Each of the two posts of a free-standing aisle door needs a foot that ties it to the concrete floor. The post is a 3 mm thick steel channel, 62 mm from front to back, whose two flange edges face the aisle; measured from its front face, sheet skins close the post 63.5 mm back, and the two M10 floor anchors must stand behind them. The foot may reach 48 mm into the aisle from the flange edges, and the same piece must serve the left and right posts, 4,000 a year, under a push of 250 N in either direction, 2,052 mm above the floor.

The push gives 250 x 2.052 = 513 N·m at the floor, so the foot has to be long. I fold it from 5 mm S235 as an angle, 50 high and 41 wide, and run it 300 back, starting 2.5 behind the channel's front face to leave a ledge for the front weld. The upright leg lies across both flange edges and is welded there; the flat leg takes the anchors.

The front working anchor stands 190 from the rear end, so it sees 513 / 0.19 = 2.7 kN. At its hole the angle has a section modulus of about 2,830 mm³, which gives 181 MPa against a yield of 235.

Four 11 mm holes at a pitch of 80 lie evenly about the middle. Turned end for end, the foot fits the other post, and two holes 160 apart always fall behind the skins. The holes stand 26 from the leg's outer face, so a washer clears the bend. Laser and press brake make it; it is powder coated with its post.

CAD program (CadQuery, mm):

```python
"""Foot. x = 0 lies on the flange edges, z = 0 on the floor and y = 0 at mid-length, 152.5 behind the channel's front face."""

import cadquery as cq

BEND_R = 3  # least inside radius of a bend; thicker sheet is bent to its own thickness
AXLE_T = 5
FOOT_L = 300
FOOT_W = 41
FOOT_H = 50
ANCHOR_D, ANCHOR_X, ANCHOR_PITCH = 11, 26, 80

r = max(BEND_R, AXLE_T)
bend = r + AXLE_T

foot = (
    cq.Workplane("XZ")
    .moveTo(0, FOOT_H)
    .lineTo(0, bend)
    .tangentArcPoint((bend, 0), relative=False)
    .lineTo(FOOT_W, 0)
    .lineTo(FOOT_W, AXLE_T)
    .lineTo(bend, AXLE_T)
    .tangentArcPoint((AXLE_T, bend), relative=False)
    .lineTo(AXLE_T, FOOT_H)
    .close()
    .extrude(FOOT_L / 2, both=True)
    .edges("(|X and >Z) or (|Z and >X)")
    .fillet(6)
)

holes = (
    cq.Workplane("XY")
    .pushPoints([(ANCHOR_X, ANCHOR_PITCH * (i - 1.5)) for i in range(4)])
    .circle(ANCHOR_D / 2)
    .extrude(AXLE_T)
)

result = foot.cut(holes)
```
